Each door of a floor-standing kitchen cabinet turns on a pin at its lower outer corner. This piece carries that pin under the cabinet and comes off when the door has to be removed.

Measured back from the door's front face, on the pin's centre line:
- The pin has a 6 mm tail under a 14 mm shoulder, and stands at 17 mm.
- A leg plate above begins at 41 mm and has M5 threads at 50 and 72 mm.
- A round leg of 63 mm diameter stands with its centre at 93 mm, 43.5 mm to one side.
- The cabinet's outer side is 13.5 mm to the other side.
- The door and someone leaning on it press down with 200 N.
- The floor is hosed daily. 400 a year, for left and right alike.

The pin hangs 33 mm in front of the first screw, so 200 N bends the plate there with 6.6 N m. A strip 20 mm wide and 5 mm thick, less the 5.5 mm screw hole, has a modulus of 14.5 × 25 / 6 = 60 mm³. The stress is 109 MPa, which 304 stainless carries.

The cabinet's side limits the width: a plate 27 mm wide would reach it, still 3 mm clear of the leg. At 20 mm, with corners rounded to 8 mm, the plate passes the leg by 6 mm and stays 3.5 mm inside the cabinet's side. It runs from 7 to 82 mm, 10 mm beyond the pin's centre and the rear screw's.

It is a flat laser-cut blank with three holes: 6.2 mm for the pin's tail, which is welded in, and two of 5.5 mm for the screws. It is symmetrical, so one piece serves both doors.

CAD program (CadQuery, mm):

```python
"""Hinge plate."""

import cadquery as cq

LEG_PLATE = 5
PIVOT_Y = 17
HINGE_SCREW_Y = (50, 72)

CLEAR = {3: 3.4, 4: 4.5, 5: 5.5, 6: 6.6, 8: 9}

bottom, top = PIVOT_Y - 10, HINGE_SCREW_Y[1] + 10

result = (
    cq.Workplane("XY")
    .center(0, (bottom + top) / 2)
    .rect(20, top - bottom)
    .extrude(LEG_PLATE)
    .edges("|Z")
    .fillet(8)
    .faces(">Z")
    .workplane(origin=(0, 0, 0))
    .pushPoints([(0, PIVOT_Y)])
    .hole(6.2)
    .faces(">Z")
    .workplane(origin=(0, 0, 0))
    .pushPoints([(0, y) for y in HINGE_SCREW_Y])
    .hole(CLEAR[5])
)
```
